One side of a soft, air-driven arm must bend up to 75 degrees without growing longer. You are designing the rubber layer that closes the arm's air chambers and holds a strap of webbing.

The datum is the seam with the arm's body, y = 0, at mid-height. The layer lies at negative y, and x runs from the hub's axis to the tip.

- The body covers the seam from x = 6.9 to 63.5 and is 23 mm high. Along its top and bottom edges, the rim to be bonded is 3 mm wide.
- Nearer the hub, the seam face lies on the core instead, up to x = 2.0. There the next arm's flank cuts across, leaning 30 degrees toward smaller x as it goes away from the seam.
- The webbing is 57 by 14 by 2 mm and runs from x = 4 to 61.
- A hard bar, 14 by 2 mm, is glued across its tip end and stands 5 mm toward the body. A slot in the body's solid tip grips it: 13.7 by 1.7 mm, 4.2 mm deep from the seam, centred on x = 60.

The strap takes about 12 N at 40 kPa. Depth is free to 5 mm. 60 a year.

The webbing carries the tension: 12 N over 14 by 2 mm is 0.4 MPa. The rubber only has to seal, bond and bend, so I use soft silicone, 10 Shore A, moulded round webbing and bar together.

The layer is 2.6 mm thick. The webbing's inner face lies 0.8 mm below the seam, which leaves a skin of plain rubber to seal the chambers and take the adhesive. Its outer face stands 0.2 mm proud, because it lies in a shallow recess of the mould that keeps it straight during moulding.

Above and below the webbing, 4.5 mm of rubber remains, enough for the seam along both edges.

The bar stands 4.2 mm above the seam and plugs into the body's tip. It places the layer lengthwise when the arm is closed. At the hub, the end is cut at the 30 degree lean, so it closes against the next arm's flank.

The model, in FreeCAD:

```python
"""Arm back. 10 Shore A silicone, moulded round the webbing and its anchor."""

import math

import FreeCAD as App
import Part
from FreeCAD import Vector

CRESTS, CREST_PITCH, FIRST_CREST = 3, 19, 20
ARM_DEPTH = 17.5
ARM_H = 23
ARM_CREST_R, ARM_VALLEY_R, ARM_FLANK = 5.5, 3, 20
BACK_T = 2.6
STRIP_FROM, STRIP_TO, STRIP_W, STRIP_T = 4, 61, 14, 2
STRIP_PROUD = 0.2  # the depth of the recess that locates it in the mould
ANCHOR_T, ANCHOR_H = 2, 5
CORE_R = 4  # from the centre to each side of the three-cornered core
ARM_TIP = FIRST_CREST + (CRESTS - 1) * CREST_PITCH + ARM_CREST_R


def valley_of(pitch, crest, crest_r, valley_r, lean):
    """How high the valleys of a scalloped edge lie."""
    radii, a = crest_r + valley_r, math.radians(lean)
    return crest - radii * (1 - math.sin(a)) - (pitch / 2 - radii * math.cos(a)) / math.tan(a)


ARM_NECK = valley_of(CREST_PITCH, ARM_DEPTH, ARM_CREST_R, ARM_VALLEY_R, ARM_FLANK)
CORE_CORNER = CORE_R * math.tan(math.radians(60))  # where the seam passes the core's corner


def make_strip_anchor():
    """A bar across the webbing's end. It takes the webbing's pull into the solid tip, and locates the back on the arm"""
    anchor = Part.makeBox(STRIP_W, ANCHOR_H, ANCHOR_T, Vector(-STRIP_W / 2, 0, 0))
    corners = [
        e for e in anchor.Edges
        if abs(e.CenterOfMass.y - ANCHOR_H) < 1e-4 and abs(e.CenterOfMass.z - ANCHOR_T / 2) < 1e-4
    ]
    return anchor.makeFillet(1, corners)


STRIP_IN_BACK = App.Placement(
    Vector((STRIP_FROM + STRIP_TO) / 2, -BACK_T - STRIP_PROUD, 0), App.Rotation(Vector(1, 0, 0), -90)
)
ANCHOR_IN_BACK = App.Placement(
    Vector(STRIP_TO - ANCHOR_T, STRIP_T - BACK_T - STRIP_PROUD, 0), App.Rotation(Vector(0, 1, 0), 90)
)


def make_arm_strip():
    """Red webbing that keeps the flat side's length."""
    length = STRIP_TO - STRIP_FROM
    strip = Part.makeBox(length, STRIP_W, STRIP_T, Vector(-length / 2, -STRIP_W / 2, 0))
    corners = [e for e in strip.Edges if abs(e.CenterOfMass.z - STRIP_T / 2) < 1e-4]
    return strip.makeFillet(0.5, corners)


def back_form():
    """The layer that closes the chambers. It runs on along the core, up to the next arm."""
    heel = CORE_CORNER - ARM_NECK / math.cos(math.radians(30))
    z = -ARM_H / 2
    outline = Part.makePolygon([
        Vector(-heel, 0, z),
        Vector(-heel - BACK_T * math.tan(math.radians(30)), -BACK_T, z),
        Vector(ARM_TIP, -BACK_T, z),
        Vector(ARM_TIP, 0, z),
        Vector(-heel, 0, z),
    ])
    return Part.Face(outline).extrude(Vector(0, 0, ARM_H))


back = back_form()
back = back.cut(make_arm_strip().transformed(STRIP_IN_BACK.toMatrix()))
back = back.cut(make_strip_anchor().transformed(ANCHOR_IN_BACK.toMatrix()))

result = back.removeSplitter()
Part.show(result)
```
